Two finger bars on one carriage push strips through our plasma chamber. Design the carriage's plate. Its middle lies over a guide rail along x; heights are above the deck. Two guide blocks, 44 mm wide, sit at x = ±100 mm with tops at 30 mm and M5 threads at ±18 mm in x and ±16 mm in y about their middles. Their end caps reach x = ±139 mm, 1.5 mm lower. Two posts, 12 mm thick and 40 mm wide, stand on the plate with M5 threads in their feet at y = ±14 mm. Their outer faces carry cylinders 36 mm deep, centred on x = ±160 mm. Each cylinder holds a 0.7 kg bar whose weight acts 285 mm to the side. The ball nut's bracket lies against the edge at y = 25 mm and rests on top at 46 mm, with M6 screws at x = 29 and 51, y = 13 mm. It pulls with 360 N at y = 60 mm, and with up to 1,070 N at its motor's peak. Dry air, 40 a year.

The neighbours leave a flat plate between 30 and 46 mm, so it is 16 mm thick. The posts' outer faces must stand 18 mm inside the cylinders' middles, which makes it 2 x (160 - 18) = 284 mm long. At 50 mm wide it covers the blocks and meets the nut bracket at y = 25 mm. I mill it from 6061, light for a part that is sped up and braked every cycle, and anodise it.

The block screws go in from above. The post screws come from below at x = ±136 mm, right over the blocks' end caps, so their heads are sunk 0.5 mm into counterbores; with 1.5 mm of room they could not stand out. A bar's weight tips its post with 0.7 x 9.8 x 285 = 1,960 N mm, or 70 N on screws 28 mm apart.

The nut bracket's M6 threads run through the full 16 mm. Its pull beside the rail loads each block sideways with 360 x 60 / 200 = 108 N, and at the motor's peak with 1,070 x 60 / 200 = 321 N.

The part in OpenSCAD (millimetres):

```openscad
// Transfer carriage. z = 0 is its underside, 30 mm above the deck.

$fn = 96;
eps = 0.01;

// [thread, diameter]
CLEARANCE = [[3, 3.4], [4, 4.5], [5, 5.5], [6, 6.6], [8, 9], [10, 11]];
COUNTERBORE = [[3, 6.5], [4, 8], [5, 10], [6, 11], [8, 15], [10, 18]];
HEAD_SUNK = 0.5;  // a cap screw's head below the face
BLOCK_HOLES = [18, 16];
SLIDE_T = 16;  // the plate's thickness
NUT_BRACKET_REACH = 35;
NUT_BRACKET_SCREWS = [11, 47];
GUIDED_HALF = [41.5, 18];
FINGER_XS = [-560, -240];
TRANSFER_HALF_W = 25;
TRANSFER_BLOCK_X = 100;
TRANSFER_NUT_X = 40;
POST_T = 12;
POST_SCREW_Y = 14;
TRANSFER_HALF_L = (FINGER_XS[1] - FINGER_XS[0]) / 2 - GUIDED_HALF[1];

// The two values that lie half to either side of about.
function pair(half, about = 0) = [about - half, about + half];

// A hole down from the origin, open at the top.
module drill(d, depth) {
    translate([0, 0, -depth])
        cylinder(d = d, h = depth + eps);
}

// Clearance holes for screws of thread m.
module clear(m, depth) {
    drill(lookup(m, CLEARANCE), depth);
}

module counterbore(m, depth) {
    clear(m, depth);
    drill(lookup(m, COUNTERBORE), m + HEAD_SUNK);
}

// Threads right through.
module tap(m, depth) {
    drill(m, depth);
}

module block_holes(z, x = 0, y = 0) {
    for (px = pair(BLOCK_HOLES[0], x), py = pair(BLOCK_HOLES[1], y))
        translate([px, py, z])
            children();
}

module carriage() {
    difference() {
        translate([-TRANSFER_HALF_L, -TRANSFER_HALF_W, 0])
            cube([2 * TRANSFER_HALF_L, 2 * TRANSFER_HALF_W, SLIDE_T]);

        // Guide block screws, heads in the top
        for (x = pair(TRANSFER_BLOCK_X))
            block_holes(SLIDE_T, x)
                counterbore(5, SLIDE_T + eps);

        // Post screws, heads in the underside
        for (x = pair(TRANSFER_HALF_L - POST_T / 2), y = pair(POST_SCREW_Y))
            translate([x, y, 0])
                mirror([0, 0, 1])
                    counterbore(5, SLIDE_T + eps);

        // Nut bracket screws
        for (x = pair(NUT_BRACKET_SCREWS[0], TRANSFER_NUT_X))
            translate([x, TRANSFER_HALF_W + NUT_BRACKET_REACH - NUT_BRACKET_SCREWS[1], SLIDE_T])
                tap(6, SLIDE_T + eps);
    }
}

carriage();
```
